Caps are pressed on a sponge pad. This is the firm block under the pad.

Datum: centre of the block's seat; x to the rear, y across, z up, in mm.
- Pad: 10 thick, bonded on, 90 long in x. Its outer face must lie on a 78 radius about an axis 18 below the seat, and reach 62° to each side.
- Seat: a flat steel plate, 62 wide and 6 thick, from x −58 to 0. It has one slot, 6.2 wide, with end centres at x −50 and −15.
- The block slides 12 forward in that slot, stays square within 1°, and is locked by a hand knob from below. Fully back, it is centred for printing.
- Thrust: up to 1700 N, spread over the pad.
- Warm from the press, but not heated itself.
- 400 a year.

The pad's inner face has a radius of 78 − 10 = 68 mm, so the block's top follows that. At 62° to each side this makes it 120 mm wide. The sides are 14 mm high and the crown stands 50 mm above the seat.

The section is the same along x, so it is sawn from an extrusion in 6063-T6, 90 mm long. It is solid: half of it overhangs the seat behind, and a full section hardly bends there.

Two pins run in the slot. An M6 thread, 14 mm deep at x −15, takes the clamping stud, which meets the slot's rear end when the table is centred. A 5.97 mm hole at x −38 holds a pressed 6 mm dowel. They stand 23 mm apart, the slot's 35 mm less 12 mm of travel. With 0.2 mm of play the block can turn by only half a degree.

The model, in CadQuery:

```python
"""Table."""

import math

import cadquery as cq

PITCH = {3: 0.5, 4: 0.7, 5: 0.8, 6: 1, 8: 1.25, 12: 1.75}
DOWEL_L = 14
DOWEL_SEAT = 5.97
TABLE_R = 68
TABLE_W = 120
TABLE_L = 90
TABLE_SIDE = 14
TABLE_STUD_X = -15
TABLE_DOWEL_X = -38
TABLE_THREAD = 14


def tapped(d, depth):
    """The room of a blind tapped hole, down from z = 0."""
    core, drilled = (d - PITCH[d]) / 2, depth + 2 * PITCH[d]
    return (
        cq.Workplane("XZ")
        .polyline([(0, 0), (0, -drilled - 0.6 * core), (core, -drilled), (core, -depth), (d / 2, -depth), (d / 2, 0)])
        .close()
        .revolve(360, (0, 0), (0, 1))
    )


half = TABLE_W / 2
top = TABLE_SIDE + TABLE_R - math.sqrt(TABLE_R**2 - half**2)

table = (
    cq.Workplane("YZ")
    .moveTo(-half, TABLE_SIDE)
    .lineTo(-half, 0)
    .lineTo(half, 0)
    .lineTo(half, TABLE_SIDE)
    .threePointArc((0, top), (-half, TABLE_SIDE))
    .close()
    .extrude(TABLE_L / 2, both=True)
)
table = table.cut(
    tapped(6, TABLE_THREAD).rotate((0, 0, 0), (1, 0, 0), 180).translate((TABLE_STUD_X, 0, 0))
)
table = table.cut(
    cq.Workplane("XY").center(TABLE_DOWEL_X, 0).circle(DOWEL_SEAT / 2).extrude(DOWEL_L)
)

result = table
```
